We need a removable storey that extends the bores of a 14-tube centrifuge adapter: 20,000 a year, two stacked.

From its underside and axis: it stands on a flat deck with 4 mm pegs, 3 mm high, at (17, 18), (−17, −18). An identical storey sits on it at 19 mm. Bores, 17.2–17.5 mm plus lead-in: ten at 40 mm radius, in fans of five centred on ±X, 34.9° apart; four at (±16, 0), (0, ±17.9). Bucket bore: 102.6 mm.

At ±Y a fixed lifting blade rises through it, up to 17 mm wide, 30–48.5 mm out, waisted to 2.8 mm between the bores and narrowing upward. Its outer face has a 10 mm groove crossed by a rung, underside at 2.9 mm.

It must hold 4.6 N hanging from it, yet pull off by hand below 25 N. Spinning, the lower one passes 3.07 kN down. Autoclaved at 121 °C.

Most of this piece is holes, so it is a 2 mm deck with a thin outer wall and 14 hanging sleeves, 1.2 mm thick and tied together by ribs. Shared by 14 sleeves, 3.07 kN is 219 N each. Even on the 27 mm² that bears outside a flared bore mouth below, that is 8 MPa, a quarter of polypropylene's yield. The material also takes the autoclave.

It is injection moulded. At 0.5 degrees of draft a 17 mm bore just stays within 17.2 to 17.5 mm, and the top 2 mm flare as the lead-in.

Two windows pass the blades with 0.55 mm of play. Beside each, slits free a tongue of the wall, about 2 mm thick, whose barb springs 0.7 mm in under the rung. It leads in at 30 degrees and holds at 55, so a firm pull frees it; I estimate 7 to 20 N, to be tested. The mould reaches the barbs through the windows, so no slides are needed.

The model, in CadQuery:

```python
"""Section."""

import cadquery as cq
from math import asin, degrees, radians, sqrt, tan

DRAFT = 0.5
SLOPE = tan(radians(DRAFT))
SHUT_SLOPE = tan(radians(3))  # of faces along which the mould's halves shut on each other
PITCH = 24
CIRCLE_R = 40
STEP = 2 * degrees(asin(PITCH / 2 / CIRCLE_R))
INNER_X = CIRCLE_R - PITCH
INNER_Y = sqrt(PITCH**2 - INNER_X**2)
FANS = [
    cq.Location((0, 0, 0), (0, 0, 1), side + k * STEP) * cq.Location((-CIRCLE_R, 0, 0))
    for side in (180, 0)
    for k in range(-2, 3)
]
OUTER = [cq.Vector(*place.toTuple()[0]) for place in FANS]
INNER = [cq.Vector(INNER_X, 0, 0), cq.Vector(0, INNER_Y, 0), cq.Vector(-INNER_X, 0, 0), cq.Vector(0, -INNER_Y, 0)]
SIDES = [cq.Location((0, 0, 0), (0, 0, 1), angle) for angle in (0, 180)]
BORE_R, BORE_L, LEAD_IN = 17.2 / 2, 17, 0.6  # over this length the draft opens it to 17.5; a funnel leads in
BODY_R, WALL = 102 / 2, 1.5
FLUTE_R, FLUTE_DEPTH = 10, 0.45
FLUTE_AXIS = BODY_R - FLUTE_DEPTH + FLUTE_R
DECK_T, EDGE_R = 2, 0.5
BASE_H = 50
GATE_R, GATE_DEPTH = 4 / 2, 1.2  # left by the 118 degree drill that takes off the sprue
HEIGHT = 133
GRIP_H = HEIGHT - BASE_H
GRIP_Y, GRIP_W, GRIP_TOP_W = 48.5, 17, 12  # the outer face
GRIP_DEEP, GRIP_TOP_DEEP, GRIP_KNEE = 18.5, 7.5, 34  # the web keeps its depth up to the knee
HOLLOW_R, HOLLOW_TOP_R, HOLLOW_Y = 12.4, 13.4, 36.2
GROOVE_DEPTH = 6.3
SECTION_H, SECTION_T, SECTION_TIP_R = 19, 1.2, 0.7
WINDOW_PLAY = 0.55
PEGS = [cq.Vector(17, 18, 0), cq.Vector(-17, -18, 0)]
PEG_R, PEG_H, PEG_PLAY = 4 / 2, 3, 0.1
TONGUE_W, TONGUE_FOOT, TONGUE_ROOT, SLIT_W = 7, 0.3, 14, 1.2
TONGUE_ROOT_W = TONGUE_W + 2 * TONGUE_ROOT * SHUT_SLOPE
TONGUE_Y = GRIP_Y + 0.25
BARB_Z, BARB_LAND, BARB_BITE = 2, 0.3, 0.7  # it leads in at 30 degrees
BARB_RISE = 1 / tan(radians(55))  # and holds at 55


def drafted(size, rise):
    """A radius or half thickness after it has grown by the draft over this rise."""
    return size + rise * SLOPE


def copies(part, places):
    """The part at each of these points or locations."""
    return cq.Workplane("XY").pushPoints(places).eachpoint(lambda loc: part.val().moved(loc))


def turned(*points):
    """The solid of revolution about z with this (r, z) outline."""
    return cq.Workplane("XZ").polyline(points).close().revolve(360, (0, 0, 0), (0, 1, 0))


def across(width, *points):
    """The prism along x with this (y, z) outline."""
    return cq.Workplane("YZ").polyline(points).close().extrude(width / 2, both=True)


def column(radius, foot, top):
    """A round post or hole that widens upward from this radius."""
    return turned((0, foot), (radius, foot), (drafted(radius, top - foot), top), (0, top))


def rib(start, end, foot, top, thick, slope=SLOPE):
    """A drafted rib between two points of the plan."""
    way = end - start
    low, high = thick / 2, thick / 2 + (top - foot) * slope
    plane = cq.Plane(origin=start, xDir=cq.Vector(-way.y, way.x, 0), normal=way)
    return (
        cq.Workplane(plane)
        .polyline([(-low, foot), (low, foot), (high, top), (-high, top)])
        .close()
        .extrude(way.Length)
    )


def shell(foot, top, sleeve_r, tip_r):
    """Outer wall and deck, too thick on the outside, with the outer sleeves blended into the wall."""
    inside, ceiling = BODY_R - WALL, top - DECK_T
    cup = turned(
        (inside, foot),
        (BODY_R + WALL, foot),
        (BODY_R + WALL, top),
        (0, top),
        (0, ceiling),
        (drafted(inside, foot - ceiling), ceiling),
    ).union(copies(column(sleeve_r, 0, top), FANS))
    return cup.edges().filter(lambda e: e.geomType() not in ("LINE", "CIRCLE")).fillet(tip_r)


def outside(heel, top):
    """The outer form: widest above its round heel, drafted in from there, with a flute behind each outer sleeve."""
    form = (
        cq.Workplane("XZ")
        .moveTo(0, 0)
        .lineTo(BODY_R - heel, 0)
        .tangentArcPoint((BODY_R, heel), relative=False)
        .lineTo(drafted(BODY_R, heel - top), top)
        .lineTo(0, top)
        .close()
        .revolve(360, (0, 0, 0), (0, 1, 0))
        .faces(">Z")
        .edges()
        .fillet(EDGE_R)
    )
    end = drafted(FLUTE_R, top)
    flute = turned((0, -top), (end, -top), (FLUTE_R, 0), (end, top), (0, top))
    return form.cut(copies(flute, [p.normalized() * FLUTE_AXIS + cq.Vector(0, 0, heel) for p in OUTER]))


def bore(foot, top):
    """A tube's bore with its lead-in."""
    mouth = drafted(BORE_R, BORE_L)
    return turned((0, foot), (BORE_R, foot), (mouth, foot + BORE_L), (mouth + LEAD_IN, top), (0, top))


def peg():
    """A peg with a pointed end, standing on z = 0."""
    return turned((0, 0), (PEG_R, 0), (drafted(PEG_R, -PEG_H), PEG_H / 2), (PEG_R / 2, PEG_H), (0, PEG_H))


def blade(play):
    """The drafted window that passes the body of a grip with this play, from z = 0 up."""
    face, web = GRIP_Y + play, GRIP_Y - GRIP_DEEP - play
    bar = across(
        2 * GRIP_W,
        (web, 0),
        (face, 0),
        (drafted(face, -GRIP_H), GRIP_H),
        (GRIP_Y - GRIP_TOP_DEEP, GRIP_H),
        (drafted(web, GRIP_KNEE), GRIP_KNEE),
    )
    low, high = GRIP_W / 2 + play, GRIP_TOP_W / 2 + play
    front = (
        cq.Workplane("XZ")
        .polyline([(-low, 0), (low, 0), (high, GRIP_H), (-high, GRIP_H)])
        .close()
        .extrude(-BODY_R)
    )
    hollow = turned((0, 0), (HOLLOW_R - play, 0), (HOLLOW_TOP_R - play, GRIP_H), (0, GRIP_H))
    places = [cq.Location((side * OUTER[4].x, HOLLOW_Y, 0), (0, 0, 1), -90) for side in (1, -1)]
    return bar.intersect(front).cut(copies(hollow, places))


def slab(width, top):
    """A slab with leaning sides, from the middle of a grip's groove out through the section's wall."""
    start, end = cq.Vector(0, GRIP_Y - GROOVE_DEPTH / 2, 0), cq.Vector(0, BODY_R + WALL, 0)
    return rib(start, end, 0, top, width, SHUT_SLOPE)


def notch():
    """The gap in a section's wall for a tongue and its two slits, narrowing upward."""
    gap = slab(TONGUE_ROOT_W + 2 * SLIT_W, TONGUE_ROOT)
    return gap.rotate((0, 0, 0), (0, 1, 0), 180).translate((0, 0, TONGUE_ROOT))


def tongue():
    """A catch's tongue with its barb, too thick on the outside."""
    tip, out, neck = GRIP_Y - BARB_BITE, BODY_R + WALL, BARB_Z + BARB_LAND + (BARB_BITE + TONGUE_Y - GRIP_Y) * BARB_RISE
    barb = (out, TONGUE_FOOT), (TONGUE_Y, TONGUE_FOOT), (tip, BARB_Z), (tip, BARB_Z + BARB_LAND), (TONGUE_Y, neck)
    root = (drafted(TONGUE_Y, SECTION_H - neck), SECTION_H), (out, SECTION_H)
    return slab(TONGUE_W, SECTION_H).intersect(across(2 * TONGUE_W, *barb, *root))


sleeve_r, socket_r, ceiling = BORE_R + SECTION_T, PEG_R + PEG_PLAY, SECTION_H - DECK_T
tubes = OUTER + INNER
ribs = [
    rib(a, b, 0, SECTION_H, SECTION_T).val()
    for i, a in enumerate(tubes)
    for b in tubes[i + 1 :]
    if round((a - b).Length) == PITCH
]
section = (
    shell(0, SECTION_H, sleeve_r, SECTION_TIP_R)
    .union(copies(column(sleeve_r, 0, SECTION_H), INNER))
    .union(cq.Workplane("XY").newObject(ribs))
)

# Windows for the grips, and in the wall beside each a tongue between two slits
section = (
    section.cut(copies(blade(WINDOW_PLAY), SIDES))
    .cut(copies(notch(), SIDES))
    .union(copies(tongue(), SIDES))
    .intersect(outside(EDGE_R, SECTION_H))
    .cut(copies(bore(0, SECTION_H), tubes))
)

# Sockets under the deck and pegs on it
socket = turned(
    (socket_r, 0),
    (socket_r + SECTION_T, 0),
    (drafted(socket_r + SECTION_T, ceiling), ceiling),
    (drafted(socket_r, -ceiling), ceiling),
)
section = section.union(copies(socket, PEGS)).union(copies(peg().translate((0, 0, SECTION_H)), PEGS))

# The gate's dimple, with a cone under it that keeps the deck's thickness
section = section.union(turned((0, ceiling), (2 * GATE_R, ceiling), (0, ceiling - GATE_DEPTH)))
section = section.cut(turned((0, SECTION_H), (GATE_R, SECTION_H), (0, SECTION_H - GATE_DEPTH)))

result = section
```
